This is the turning face of a hollow robot wrist, to which the welding torch is screwed. Behind it is the last reducer's output, 76 mm across, with M4 threads on a 57 mm circle; the reducer's still case begins 4 mm behind the output's face. A steel tube of 24 mm outside diameter, through which the torch's hoses pass, must be held on the axis and turn with the flange. In front comes a shock sensor 104 mm across, with a spigot 40 mm across and 3.5 mm long, four M5 screws on a 90 mm circle and a 6 mm pin on the same circle. The load is 6 kg, centred 200 mm beyond the output's face, with 98 N m of torque at its peak. The joint's zero must be easy to find again; for this the still wrist head has a reamed 5 mm hole in its side, 28 mm behind the output's face. 120 a year.

The flange has to centre three things on one axis, so it is turned from 6061 in two chuckings, then drilled, and anodised against wear.

At the back a lip 3 mm deep fits over the 76 mm output and stops 1 mm short of the still case. In front a recess 40 mm across and 4 mm deep takes the sensor's spigot with half a millimetre to spare. Between them the bore is 0.04 mm under 24 mm, so the steel tube is pressed in and needs no other fixing.

The disc is 108 mm across and stands 16 mm off the output. Six M4 screws in counterbores hold it. At about 5 kN each, friction carries 6 × 5,000 × 0.15 × 0.0285 = 128 N m, more than the 98 N m peak.

The M5 threads are 12 mm deep and the pin's hole is reamed. A reamed 5 mm hole in the rim, 6 mm in front of the output's face, comes in line with the wrist head's at the joint's zero; only there does a gauge plate with two pins, 28 + 6 = 34 mm apart, go into both.

CAD program (OpenSCAD, mm):

```openscad
// Tool flange.

$fn = 96;
eps = 0.01;

PITCH = 0.8;  // M5, ISO metric coarse
TAP_DRILL = 4.2;
CLEAR = 4.5;  // M4 clearance hole
ZERO_PIN = 5;  // each arm joint has a reamed hole on both its sides; a gauge pin, or a plate with two, goes in only at the joint's zero
OUTPUT_D = 76;
OUT_PCD = 57;
OUT_COUNT = 6;
LINER_D = 24;
LINER_PRESS = 0.04;
TOOL_FLANGE_D = 108;
TOOL_FLANGE_T = 16;
SENSOR_PCD = 90;
TOOL_PILOT = 40;
TOOL_PILOT_L = 4;
TOOL_DOWEL = [0, 45];

TOOL_BORE = (LINER_D - LINER_PRESS) / 2;
PILOT_FLOOR = TOOL_FLANGE_T - TOOL_PILOT_L;
TOOL_PROFILE = [
    [TOOL_BORE, 0.5],
    [TOOL_BORE + 0.5, 0],
    [OUTPUT_D / 2, 0],
    [OUTPUT_D / 2, -2.5],
    [OUTPUT_D / 2 + 0.5, -3],
    [TOOL_FLANGE_D / 2 - 1, -3],
    [TOOL_FLANGE_D / 2, -2],
    [TOOL_FLANGE_D / 2, TOOL_FLANGE_T - 1],
    [TOOL_FLANGE_D / 2 - 1, TOOL_FLANGE_T],
    [TOOL_PILOT / 2 + 0.5, TOOL_FLANGE_T],
    [TOOL_PILOT / 2, TOOL_FLANGE_T - 0.5],
    [TOOL_PILOT / 2, PILOT_FLOOR],
    [TOOL_BORE, PILOT_FLOOR]
];

// Places its children on a pitch circle, half a step off the axes.
module on_circle(pcd, count) {
    for (k = [0 : count - 1])
        rotate([0, 0, (k + 0.5) * 360 / count])
            translate([pcd / 2, 0, 0])
                children();
}

// The holes go down from z = 0.
module drill(d, depth) {
    translate([0, 0, -depth])
        cylinder(d = d, h = depth + eps);
}

module tap(d, depth) {
    core = TAP_DRILL / 2;
    end = -depth - 2 * PITCH;
    rotate_extrude()
        polygon([[0, eps], [0, end - 0.36 * core], [core, end], [core, -depth], [d / 2, -depth], [d / 2, eps]]);
}

module ream(d, depth) {
    r = d / 2;
    core = r - 0.1;
    end = -depth - 1.5;
    rotate_extrude()
        polygon([[0, eps], [0, end - 0.36 * core], [core, end], [core, -depth], [r, -depth], [r, eps]]);
}

// In a jig the reamer goes down to the drill's point.
module zero_hole(depth = 8) {
    r = ZERO_PIN / 2;
    rotate_extrude()
        polygon([[0, eps], [0, -depth - 0.6 * r], [r, -depth], [r, eps]]);
}

difference() {
    rotate_extrude($fn = 240)
        polygon(TOOL_PROFILE);

    translate([0, 0, TOOL_FLANGE_T]) {
        on_circle(OUT_PCD, OUT_COUNT) {
            drill(CLEAR, TOOL_FLANGE_T + eps);
            drill(8, 6);
        }
        on_circle(SENSOR_PCD, 4)
            tap(5, 12);
        translate(TOOL_DOWEL)
            ream(6, 8);
    }

    translate([TOOL_FLANGE_D / 2, 0, 6])
        rotate([0, 90, 0])
            zero_hole();
}
```
